Rubber tracks on a field robot run over rollers, ten on each machine and 100 a year. Design the roller.

- The belt is 120 mm wide. Its inner face carries two rows of guide lugs, 12 mm high, which together span the middle 42 mm. The roller must guide the belt by them.
- Eight of them have their centres 48 mm above the soil, where the belt's inner face runs at 18. The other two carry the belts' upper runs.
- The roller turns on two 6202 bearings (15 × 35 × 11), with their inner sides 68 mm apart.
- The axle stands still and is 18 mm thick between the bearings.
- A plastic spacer beside each bearing plugs the last 5 mm of its seat against soil and laps the roller's end face, 1 mm away. The spacers expect end faces 100 mm apart.

One roller may have to carry 1,130 N. Grit gets between belt and roller all day, and every kilogram counts against the soil.

The centre height and the belt's inner face give a 60 mm diameter. The lugs shape the rest: the roller is a spool with a groove 48 mm wide and 15 mm deep. That leaves the lugs 3 mm at each side and 3 mm under their tips, and the groove's flanks keep the belt on.

It is turned from 6061 bar, about a third of steel's weight. Hard anodising gives the surface a skin against grit. The bearing seats stay bare, because their size matters.

Each seat is 34.98 mm, a light press for the 35 mm ring, and 16 mm deep: 11 for the bearing and 5 for the spacer. The bearings sit under the two treads, so the load passes almost straight into them and the 30 mm waist carries little. A 22 mm bore through the waist clears the axle by 2 mm all round. The outer rims have 1 mm chamfers.

The part in OpenSCAD (millimetres):

```openscad
// Roller.

$fn = 96;

ROLLER_D = 60;
ROLLER_W = 100;
ROLLER_WAIST = 30;
ROLLER_BORE = 22;
GROOVE_W = 48;
BEARING = [35, 11];  // 6202: outside, width
SEAT_PRESS = 0.02;  // by so much an aluminium seat is smaller than its bearing, the middle of N6; spacers or washers keep the ring in when it is hot
BEARING_SINK = 5;

seat = BEARING[0] - SEAT_PRESS;
end = ROLLER_W / 2;
floor_z = end - BEARING_SINK - BEARING[1];  // from the middle of the wheel
groove = GROOVE_W / 2;

// Half of a wheel that straddles the belt's guide lugs, with a bearing seat in its end.
spool_profile = [
    [ROLLER_WAIST / 2, groove],
    [ROLLER_D / 2, groove],
    [ROLLER_D / 2, end - 1],
    [ROLLER_D / 2 - 1, end],
    [seat / 2 + 0.5, end],
    [seat / 2, end - 0.5],
    [seat / 2, floor_z],
    [ROLLER_BORE / 2, floor_z]
];

function both_ends(half) =
    concat(half, [for (i = [len(half) - 1 : -1 : 0]) [half[i][0], -half[i][1]]]);

module roller() {
    rotate_extrude()
        polygon(both_ends(spool_profile));
}

roller();
```
